The main boom of a demolition arm is a welded box with 6 mm sides, 100 mm apart over their outer faces. At its rear it turns on a 35 mm pin, and the box stops 66 mm short of that pin. Two cheeks, one on each side, must carry the pin and lead its force into the box. With the pin as datum and x along the boom, a cylinder's pin boss of 48 mm diameter stands on each side at (205, -56), and a hose clamp begins at x = 278. Between the cheeks turns a tube 99 mm long. The pin carries up to 36 kN, in changing directions and with the blows of a breaker. Both bores must be in line. We need 300 a year.

Each cheek takes 18 kN from the pin and has to hand it to a side plate half its thickness without a hard spot. I laser-cut it from 12 mm S355 and weld it flat on the outside of the box, which leaves 100 mm between the cheeks for the 99 mm tube.

In the bore the pressure is 18,000 / (35 x 12) = 43 MPa. A 45 mm radius round the pin leaves 27.5 mm of steel outside the hole.

The cheek laps the box from x = 66 to more than 200 mm. Its front end is cut as a fishtail, with the notch at about 190 mm. The weld is longer that way, and the stiffness fades out instead of ending at one line across the side, where the blows would start a crack. The lower edge rises toward the front and passes the cylinder's boss with 8.6 mm for its weld.

The laser cuts the hole at 32 mm only, and both bores are finished in line to 35 mm after welding. The model shows the finished bore.

The model, in build123d:

```python
"""Rear cheek."""

import math
from functools import cache
from build123d import *

CHEEK_T = 12
MAIN_PIN = 35
RIGHT_THROUGH = 1500


def lobe(centre, radius):
    """In an outline: the edge wraps round this centre."""
    return *centre, 0, radius


def outline(*corners):
    """A face through corners (x, y), rounded corners (x, y, radius) and lobes."""
    nodes = [(Vector(*c[:2]), *(*c[2:], 0, 0)[:2]) for c in corners]
    if sum(a[0].cross(b[0]).Z for a, b in zip(nodes, nodes[1:] + nodes[:1])) < 0:
        nodes.reverse()
    runs = []
    for (a, _, ra), (b, _, rb) in zip(nodes, nodes[1:] + nodes[:1]):
        out = (b - a).normalized().rotate(Axis.Z, -90 - math.degrees(math.asin((rb - ra) / (b - a).length)))
        runs.append([a + out * ra, b + out * rb, out.rotate(Axis.Z, 90)])
    edges = []
    for k, (_, radius, wrap) in enumerate(nodes):
        before, after = runs[k - 1], runs[k]
        setback = radius * math.tan(math.radians(before[2].get_angle(after[2])) / 2)
        before[1], after[0] = before[1] - before[2] * setback, after[0] + after[2] * setback
        if radius or wrap:
            edges.append(Edge.make_tangent_arc(before[1], before[2], after[0]))
    face = Face(Wire(edges + [Edge.make_line(a, b) for a, b, _ in runs]))
    return face if face.normal_at().Z > 0 else -face


def plate(face, thickness, plane=Plane.XY, mode=Mode.ADD):
    extrude(plane * face, thickness, dir=plane.z_dir, mode=mode)


def drill(d, *points, plane=Plane.XY, depth=None):
    with Locations(*[plane.location * Pos(*p) for p in points]):
        Hole(d / 2, depth or RIGHT_THROUGH)


@cache
def make_rear_cheek():
    with BuildPart() as cheek:
        plate(outline(lobe((0, 0), 45), (100, -39, 60), (218, -21, 5), (186, 20, 18), (226, 56, 4), (152, 62, 20), (126, 77, 15), (96, 75, 40)), CHEEK_T)
        drill(MAIN_PIN, (0, 0))
    return cheek.part


result = make_rear_cheek()
```
